The cover of a floating robot's equipment tub, which also carries its solar panel. 500 a year. Datum: the tub's middle in plan, x ahead, z = 0 at the rim, in mm.

- The tub is 430 (x) by 440 (y). A foam gasket 5.5 thick lies on its rim and wants 2 of squeeze.
- End plates, tops at z −10, stand at x ±215 to ±225 and reach y ±252. From them, six M4 screws come up at x ±220, y 0 and ±218, into threads in this part.
- Four spacers on the tub's sides end at y ±232, with M4 threads at x ±140, z −9.
- Rubber pads stand on the end plates from y ±228 outwards.
- The panel, 660 × 520 × 3 and 1.3 kg, is bonded on top. It needs backing to within 10 of its short ends.
- Its junction box, 40 × 60 × 14, hangs down in the middle.
- Full sun and spray.

It has to be flat for the bond, stiff over the gasket and light. Sheet of 5052-H32, 1.5 mm thick, is laser cut and gets four flanges, then is anodised.

The top is 648 mm long over its flanges, so the panel overhangs them by only 6 mm at each end. Flanges 8 mm high stiffen these ends. Their bends, 3 mm in outer radius, leave a flat of 642 mm, which backs the panel to 9 mm from its ends. A top of 644 mm would leave only 638 mm and stop 11 mm from them, 1 mm short of what the panel needs. The bond must run out as far as the flat, so its designer is asked to lengthen the tape from 636 to 642 mm.

The side flanges are 21 mm high to reach the spacers, with 0.3 mm of play to each. They hang lower than the tops of the end plates, so they are only 420 mm long and stop 5 mm short of them. Beyond the flanges the sheet narrows to 452 mm, which clears the rubber pads by 2 mm.

Six 7.1 mm holes take clinched stops; their length, not the fitter's hand, sets the squeeze. The side holes are 5.5 mm for M4, as the lid's height follows the stops. An opening of 44 × 64 mm leaves 2 mm round the junction box.

CAD program (CadQuery, mm):

```python
"""Lid. z = 0 is its top, to which the panel is bonded; the flanges point to +z.
TUB_TOP, LID_TOP and LID_SCREW_Z are heights above a level 21 below the tub's rim."""

import cadquery as cq

PLATE_X = 215
PLATE_T = 10
HEX_STANDOFF = 12
TUB_Y = 220
TUB_TOP = 21
SIDE_PILLAR_X = 140
GASKET_T = 5.5
GASKET_SQUEEZE = 2
LID_T, LID_SIDE_H, LID_SIDE_L, LID_SCREW_Z = 1.5, 21, 420, 12
LID_PLAY, LID_SCREW_HOLE = 0.3, 5.5
LID_X, LID_END_H, LID_END_L = 324, 8, 452  # the lid runs on under the panel's ends and backs them
LID_Y = TUB_Y + HEX_STANDOFF + LID_PLAY + LID_T
LID_TOP = TUB_TOP + GASKET_T - GASKET_SQUEEZE + LID_T
DRAW_Y, LID_STOP_D = 218, 7.1  # six screws come up through the end plates and draw the lid down, until its clinched stops stand on them
DRAW_X = PLATE_X + PLATE_T / 2
JBOX = (40, 60, 14)
JBOX_ROOM = 4
PAD_R = 2


def channel(plane, width, height, t):
    """Section of a U bent from sheet, outside sizes, inner radius t."""
    w = width / 2
    return (
        cq.Workplane(plane)
        .moveTo(-w, height)
        .lineTo(-w, 2 * t)
        .tangentArcPoint((2 * t, -2 * t))
        .lineTo(w - 2 * t, 0)
        .tangentArcPoint((2 * t, 2 * t))
        .lineTo(w, height)
        .lineTo(w - t, height)
        .lineTo(w - t, 2 * t)
        .tangentArcPoint((-t, -t))
        .lineTo(-w + 2 * t, t)
        .tangentArcPoint((-t, t))
        .lineTo(-w + t, height)
        .close()
    )


LID_SCREWS = [(x, LID_SCREW_Z) for x in (-SIDE_PILLAR_X, SIDE_PILLAR_X)]
LID_STOPS = [(k * DRAW_X, y) for k in (1, -1) for y in (-DRAW_Y, 0, DRAW_Y)]
LID_OPENING = (JBOX[0] + JBOX_ROOM, JBOX[1] + JBOX_ROOM, PAD_R)
LID_SCREW_AT = LID_TOP - LID_SCREW_Z

sides = channel("YZ", 2 * LID_Y, LID_SIDE_H, LID_T).extrude(LID_SIDE_L / 2, both=True)
ends = channel("XZ", 2 * LID_X, LID_END_H, LID_T).extrude(LID_END_L / 2, both=True)

opening = (
    cq.Workplane("XY")
    .rect(LID_OPENING[0], LID_OPENING[1])
    .extrude(LID_T)
    .edges("|Z")
    .fillet(LID_OPENING[2])
)
stops = cq.Workplane("XY").pushPoints(LID_STOPS).circle(LID_STOP_D / 2).extrude(LID_T)
screws = (
    cq.Workplane("XZ")
    .pushPoints([(x, LID_SCREW_AT) for x, _ in LID_SCREWS])
    .circle(LID_SCREW_HOLE / 2)
    .extrude(LID_Y, both=True)
)

result = sides.union(ends).cut(opening).cut(stops).cut(screws)
```
